- The pressure-sensing spring tube of a 63 mm gauge, 0 to 2.5 bar.
- Datum: the pointer's axis, x right and y up, seen from the front; the tube is centred in depth.
- Fixed end: in a brass socket block 14 mm thick, starting at (-3.6, -24.3) and leaving up to the left, 25° above horizontal.
- Free end: 3 mm deep in a brass cap that opens upward at (23.5, -1). The cap is 4 mm thick and 11 mm deep front to back, and carries a pin at (23.5, -6.5).
- Both ends must be gas tight; their pockets are cut to suit the tube.
- The pin has to move about 3 mm at full scale, and return.
- Room: 28 mm radius, from 10 mm behind to 7 mm in front.
- Acetylene: under 70% copper, no silver. 10,000 a year.

A flattened tube bent to a C opens when pressure tries to make it round, and its own elasticity brings it back. I use stainless spring steel, which is strongly elastic and safe with acetylene, rolled flat and then bent.

The arc runs 245° at 23.5 mm radius round the pointer's axis, which keeps it inside the room and meets both ends. A straight 7 mm at the socket and 4 mm at the tip fit plain pockets and are soldered with silver-free solder.

The section is 2 × 7 mm, which fits the 4 × 11 mm cap. The tip swings about the arc's centroid, 31.9 mm from the pin, so 3.06 mm of travel needs an opening of 5.5°. At only 2.5 bar that calls for a very thin wall, 0.1 mm. I take this as an estimate to be settled by calibration.

The part in OpenSCAD (millimetres):

```openscad
// Low tube.

$fn = 180;

TUBE_R = 23.5;
TUBE_ARC = 245;
TUBE_W = 2;
TUBE_H = 7;
TUBE_CORNER = 0.95;
TUBE_LEAD = 7;
TUBE_TAIL = 4;
LOW_WALL = 0.1;

wall = LOW_WALL;
eps = 0.01;

module section(inset) {
    corner = TUBE_CORNER - inset;
    offset(r = corner, $fn = 32)
        square([TUBE_W - 2 * inset - 2 * corner, TUBE_H - 2 * inset - 2 * corner], center = true);
}

// Lead, arc and tail in one run; extra lengthens both open ends.
module run(inset = 0, extra = 0) {
    rotate(TUBE_ARC)
        translate([TUBE_R, -eps, 0])
            rotate([-90, 0, 0])
                linear_extrude(height = TUBE_LEAD + eps + extra)
                    section(inset);

    rotate_extrude(angle = TUBE_ARC, convexity = 4)
        translate([TUBE_R, 0])
            section(inset);

    translate([TUBE_R, eps, 0])
        rotate([90, 0, 0])
            linear_extrude(height = TUBE_TAIL + eps + extra)
                section(inset);
}

module tube() {
    difference() {
        run();
        run(inset = wall, extra = 1);
    }
}

tube();
```
